A small sensor board is screwed against painted steel. Paint can chip, and the board's 5 V circuits must not touch the metal. Datum: the middle one of its three solder pads.

1. The board is 7.6 mm wide and reaches from 1.1 mm in front of the datum to 11.6 mm behind it.
2. An M2 screw passes through its 2.2 mm hole, 9.4 mm behind the datum, and clamps the stack.
3. The pads lie in a row across the board, 2.54 mm apart. Their solder joints and wires stick out toward the steel, into a slot 6.4 mm wide that reaches from 1.1 mm in front of the datum to 2.3 mm behind it. Hot-melt glue keeps the wires off the steel in the slot.
4. At most 0.3 mm of thickness is free between board and steel.
5. Two a robot, 240 a year.

Only a film fits into 0.3 mm. Polyester 0.125 mm thick insulates 5 V many times over, doesn't creep noticeably under a small screw and leaves more than half the gap unused.

The film has the board's width, 7.6 mm, so it covers the circuits right to both edges. It starts 1.1 mm behind the datum and ends with the board, 10.5 mm in all. The strip with the solder pads is left out: film under the joints would lift the board and block the wires.

That leaves a miss at the two outer pads. A solder pad of this pitch is usually about 1.9 mm across, so theirs reach 2.54 + 0.95 = 3.49 mm from the middle, but the slot ends at 3.2 mm. On the last 0.3 mm bare solder faces the steel without film, and glue in the slot can't be relied on to creep in there. The slot in the steel must become 7.6 mm wide, like the board; then each outer pad clears its side by 0.3 mm, and the film can stay as it is.

A 2.2 mm hole lets the M2 screw through, and that screw also holds the film, so it needs no glue. Laser cutting from sheet makes 240 a year without a die.

The model, in build123d:

```python
"""Line insulator."""

from build123d import *

LINE_W = 7.6
LINE_L = 12.7
LINE_END = 1.1
LINE_HOLE = 9.4
LINE_HOLE_D = 2.2
FILM = 0.125
AHEAD = (Align.CENTER, Align.MIN)


def line_sketch():
    with BuildSketch() as outline:
        with Locations((0, -LINE_END)):
            Rectangle(LINE_W, LINE_L, align=AHEAD)
        with Locations((0, LINE_HOLE)):
            Circle(LINE_HOLE_D / 2, mode=Mode.SUBTRACT)
    return outline.sketch


def line_film_sketch():
    with BuildSketch() as film:
        add(line_sketch())
        Rectangle(LINE_W, 2 * LINE_END, mode=Mode.SUBTRACT)
    return film.sketch


with BuildPart() as film:
    extrude(line_film_sketch(), amount=-FILM)

result = film.part
```
